Between a motor's pinion and the large gear of an extruder stands an idler, which bridges the distance.

Requirements, with stations in mm from the floor of the lower bearing seat:

- Meshes with a pinion of 24 teeth, 30 away, at stations 5 to 14.5, and with a gear of 76 teeth, 56 away, at 16.5 to 26.5. Both are module 1, 20°, straight.
- Each mesh passes up to 553 N along the pitch line; 127 rpm, always loaded the same way, in grease.
- Runs in two ball bearings, 12 × 21 × 5, whose inner rings measure 14.9 outside. The upper seat's floor is at 34.8.
- The housing's pocket is Ø39.
- The shaft must not be squeezed between the seats.
- Yearly need: 150.

The centre distances settle the wheel: 30 − 12 = 18 mm of pitch radius, so 36 teeth at module 1. Since both neighbours mesh with the same teeth, one toothed length serves both. It runs from 5.5 to 27, covering all of the gear and 9 mm of the pinion.

Over those 9 mm a tooth sees about 553/(9 × 1 × 0.38) = 160 MPa in bending. Each tooth is pushed from both sides in every turn, so I choose 42CrMo4 with induction-hardened teeth. Shaft and wheel are one piece, turned and then hobbed, which leaves no key or press fit to work loose.

Journals of 12.01 hold the inner rings tight. Shoulders of 14.5 touch only these rings, not the seals beside them, and keep the teeth 0.5 off the lower bearing. The overall length is 34.5, which leaves 0.3 of float between the seats.

The part in build123d (millimetres):

```python
"""Countershaft. The idler, in one piece with its journals."""

from math import acos, cos, degrees, pi, radians, sin, tan
from build123d import *

def polar(radius, angle, centre=(0, 0)):
    return centre[0] + radius * cos(radians(angle)), centre[1] + radius * sin(radians(angle))


PZ = (0, 0, 1)
EDGE = 0.5  # lead-in chamfer of seats and shaft ends
Y_PLATE = 5
Y_PLATE_BACK = 30
Y_GEAR = 3.5
MODULE = 1
IDLER_TEETH = 36
GEAR_TEETH = 76
BACKLASH = 0.06
COUNTER_BEARING = (12, 21, 5, 14.9)
TIGHT = 0.01
END_FLOAT = 0.3  # of the countershaft
COVER_SEAT = 19.8
PLATE_SEAT = 10
GEAR_FACE = 10
GEAR_D, IDLER_D = (MODULE * (teeth + 2) for teeth in (GEAR_TEETH, IDLER_TEETH))
Y_COUNTER = Y_PLATE_BACK - PLATE_SEAT
COUNTER_L, COUNTER_D, COUNTER_SHOULDER = Y_COUNTER - Y_PLATE + COVER_SEAT - END_FLOAT, COUNTER_BEARING[0] + TIGHT, 14.5
IDLER_FROM, IDLER_TO = COUNTER_BEARING[2] + 0.5, Y_COUNTER - Y_GEAR + GEAR_FACE + 0.5  # its teeth span the pinion's and the gear's
COUNTER_OUTSIDE = [(COUNTER_D - 2 * EDGE, 0), (COUNTER_D, EDGE), (COUNTER_D, COUNTER_BEARING[2]), (COUNTER_SHOULDER, COUNTER_BEARING[2]), (COUNTER_SHOULDER, IDLER_FROM),
                   (IDLER_D, IDLER_FROM), (IDLER_D, IDLER_TO), (COUNTER_SHOULDER, IDLER_TO), (COUNTER_SHOULDER, COUNTER_L - COUNTER_BEARING[2]),
                   (COUNTER_D, COUNTER_L - COUNTER_BEARING[2]), (COUNTER_D, COUNTER_L - EDGE), (COUNTER_D - 2 * EDGE, COUNTER_L)]


def half_section(outside, inside=None):
    """The section of a turned piece, from its (diameter, z) points."""
    inside = inside or [(0, outside[0][1]), (0, outside[-1][1])]
    with BuildSketch(Plane.XZ) as section:
        Polygon(*[(d / 2, z) for d, z in outside + inside[::-1]], align=None)
    return section.sketch


def spur(module, teeth):
    """A 20 degree involute wheel with a tooth on +X."""
    pitch_r = module * teeth / 2
    base, root, tip = pitch_r * cos(radians(20)), pitch_r - 1.25 * module, pitch_r + module

    def half(r):
        roll = acos(min(base / r, 1))
        return degrees((pi * module / 2 - BACKLASH) / 2 / pitch_r + tan(radians(20)) - radians(20) - tan(roll) + roll)

    start = max(base, root)
    flanks = [[polar(r, side * half(r)) for r in (start, (start + tip) / 2, tip)] for side in (-1, 1)]
    feet = [polar(root - 0.5, side * half(start)) for side in (1, -1)]
    with BuildSketch() as tooth:
        with BuildLine():
            for flank in flanks:
                ThreePointArc(*flank)
            Line(flanks[0][2], flanks[1][2])
            Polyline(flanks[1][0], *feet, flanks[0][0])
        make_face()
    with BuildSketch() as outline:
        Circle(root)
        with PolarLocations(0, teeth):
            add(tooth.sketch)
    return outline.sketch


with BuildPart() as shaft:
    revolve(half_section(COUNTER_OUTSIDE), Axis.Z)
    extrude(spur(MODULE, IDLER_TEETH), COUNTER_L, dir=PZ, mode=Mode.INTERSECT)

result = shaft.part
```
